Each shell of a small clamshell bucket is built round one cross member, 75 mm long. It has to place six steel lugs and two side walls along its length while they are joined by torch.

Distances are from the middle, the same both ways. The faces of the 1.9 mm lugs that look to the middle lie at 4.5, 13.4 and 24.3 mm. The 1.52 mm side walls start at 36 mm, and plates cover both ends of the member at 37.5 mm. All these pieces slide on from the ends, and their holes may suit your diameters.

The shell's skin passes 7 mm from the axis. Between 20.1 and 24 mm from the middle, the carrier's eye comes within 5.3 mm of it. A cylinder pushes with 314 N on a pair of lugs centred 9.9 mm from the middle. 600 a year.

If every piece stops on its own shoulder, the shell needs no spacers at the torch. So I step a thick tube down towards both ends: 11.1 mm in the middle, then 10.3, 9.5, 8.7 and 7.9 mm, changing at 4.5, 13.4, 24.3 and 36 mm. Each step is about 0.4 mm high, and small leads help the pieces on. It is mild steel, sawn and turned from each end.

The 9.5 mm step also clears the carrier's eye by 0.55 mm, where the full diameter would touch.

With 2.4 mm wall the bore is 6.3 mm, which leaves 0.8 mm at the ends. If the tube alone carried the 314 N between the side walls, it would bend at about 67 MPa, highest at the 13.4 mm shoulder.

The end plates close the tube, so a 3 mm vent in the middle lets hot air out during brazing.

CAD program (CadQuery, mm):

```python
"""Cross tube."""

import cadquery as cq

T15 = 1.52
T19 = 1.9
SIDE_PLAY = 0.3  # a side, where brazed pieces turn beside each other
SHELL_IN = 72  # between the sides
TUBE_D = 11.112
TUBE_WALL = 2.4
TUBE_VENT = 3
INNER_SEAT, OUTER_SEAT, PIVOT_SEAT, SIDE_SEAT, SEAT_LEAD = 10.3, 9.5, 8.7, 7.9, 0.15  # the tube's steps: each lug and side stops on a shoulder
FORK_Y, FORK_GAP = 9.9, 7  # the cylinder lies at -FORK_Y, the timing link at +FORK_Y
TUBE_L, TUBE_BORE = SHELL_IN + 2 * T15, TUBE_D - 2 * TUBE_WALL
INNER_Y, OUTER_Y = FORK_Y - FORK_GAP / 2 - T19, FORK_Y + FORK_GAP / 2  # the faces of a fork's lugs that look to the shell's middle
CARRIER_W = 44
BOSS_H = 2
LUG_Y = CARRIER_W / 2 + BOSS_H + SIDE_PLAY  # inner face of a pivot lug


def half_section(*points):
    """The sketch of a turned piece, from (diameter, z) corners."""
    return cq.Workplane("XZ").polyline([(d / 2, z) for d, z in points]).close()


half = [(TUBE_D, INNER_Y)]
for d, end in ((INNER_SEAT, OUTER_Y), (OUTER_SEAT, LUG_Y), (PIVOT_SEAT, SHELL_IN / 2), (SIDE_SEAT, TUBE_L / 2)):
    half += [(d, half[-1][1]), (d, end - SEAT_LEAD), (d - 2 * SEAT_LEAD, end)]
half.append((TUBE_BORE, TUBE_L / 2))
tube = half_section(*half, *[(d, -z) for d, z in half[::-1]]).revolve(360, (0, 0, 0), (0, 1, 0))

vent = cq.Workplane("XZ").circle(TUBE_VENT / 2).extrude(-TUBE_D)  # vent for the heat of joining
result = tube.cut(vent)
```
